Two posts, one on each side of a conveyor's infeed end, carry a pressing belt over the sacks.

Heights from the post's foot, which stands on the conveyor's side sill:
- The conveyor's 3 mm side sheet lies flat against the inner face up to 340.
- A 40 × 40 crossbar runs between the posts, its top at 1,095.
- The pressing unit weighs about 65 kg and hangs forward of the bar. Each post takes half the weight and about 115 Nm of bending along the conveyor.
- An emergency stop box sits on the outer face, centred at 975, with two M6 screws 94 apart in height. Its 5 mm lead comes up from below, past the sill, which is only 20 wide, into the post's open foot, and must be protected.

Dusty hall; forklifts pass nearby. 120 posts a year.

The lead wants a closed path and the load wants bending strength, and a square tube gives both. In 60 × 60 × 2 S235 the section modulus is 8.4 cm³, so 115 Nm makes 14 MPa. That leaves room for a knock. The 340 mm of flat contact gives long welds to the thin side sheet, which spread the bending moment.

I saw it to 1,115, so that it stands 20 above the crossbar and leaves room for a weld along the bar's top, and drill it in a jig before welding. A 12 mm hole at 975, lined with a rubber grommet, brings the lead out behind the stop box. A 2 mm wall is too thin to tap for M6, so two 9 mm holes, 47 above and below, take rivet nuts. I drill no vents lower down. They would serve nothing, as the tube is open at both ends while it is welded and coated, and like an open top they would let dust in on the lead and to the back of the stop box. After the coat, a push-in plastic plug for 60 × 60 × 2 tube closes the top. The foot stays open for the lead, and faces down. All holes are in that one wall and on its centreline, so the post turns round to serve the other side.

The model, in build123d, without the bought plug:

```python
"""Gallows post."""

from collections import namedtuple
from functools import cache
from build123d import *

FRONT = (0, -1, 0)
RIVET_NUT = {5: (7, 10, 6), 6: (9, 12, 7)}  # hole, length as set, length of thread
EDGE_BREAK = 0.3  # large plates, panels, trays and open tube ends are brushed by hand before the coat; small plates are tumbled
LEAD_HOLE = 12
Tube = namedtuple("Tube", "w h wall")
STOP_BOX_EARS = 94
BED_Z = (175, 465)
MAST_TUBE, GALLOWS_Z, GALLOWS_STOP_Z = Tube(60, 60, 2), 1290, 1150


def facing(point, way):
    return Plane(point, z_dir=way).location


def both(size):
    return -size / 2, size / 2


def rounds(points, way, d, length, mode=Mode.ADD):
    with Locations(*[facing(p, way) for p in points]):
        Cylinder(d / 2, length, align=(Align.CENTER, Align.CENTER, Align.MIN), mode=mode)


def holes(points, way, d, depth):
    rounds(points, way, d, depth, Mode.SUBTRACT)


def hollow_section(tube, plane, length):
    with BuildSketch(plane) as section:
        RectangleRounded(tube.w, tube.h, 2 * tube.wall)
        RectangleRounded(tube.w - 2 * tube.wall, tube.h - 2 * tube.wall, tube.wall, mode=Mode.SUBTRACT)
    extrude(section.sketch, length, dir=plane.z_dir)


def break_ends(axis):
    """Chamfers the sawn ends of a tube, inside and out."""
    chamfer(faces().filter_by(axis).edges(), EDGE_BREAK)


STOP_BOX_HOLES = [(0, z) for z in both(STOP_BOX_EARS)]


@cache
def make_gallows_post():
    with BuildPart() as tube:  # its outer wall lies toward -Y; a push-in plug closes its top after the coat
        hollow_section(MAST_TUBE, Plane.XY, GALLOWS_Z - BED_Z[0])
        break_ends(Axis.Z)
        holes([(0, 0, GALLOWS_STOP_Z - BED_Z[0])], FRONT, LEAD_HOLE, MAST_TUBE.h)
        holes([(x, 0, GALLOWS_STOP_Z - BED_Z[0] + z) for x, z in STOP_BOX_HOLES], FRONT, RIVET_NUT[6][0], MAST_TUBE.h)
    return tube.part


result = make_gallows_post()
```
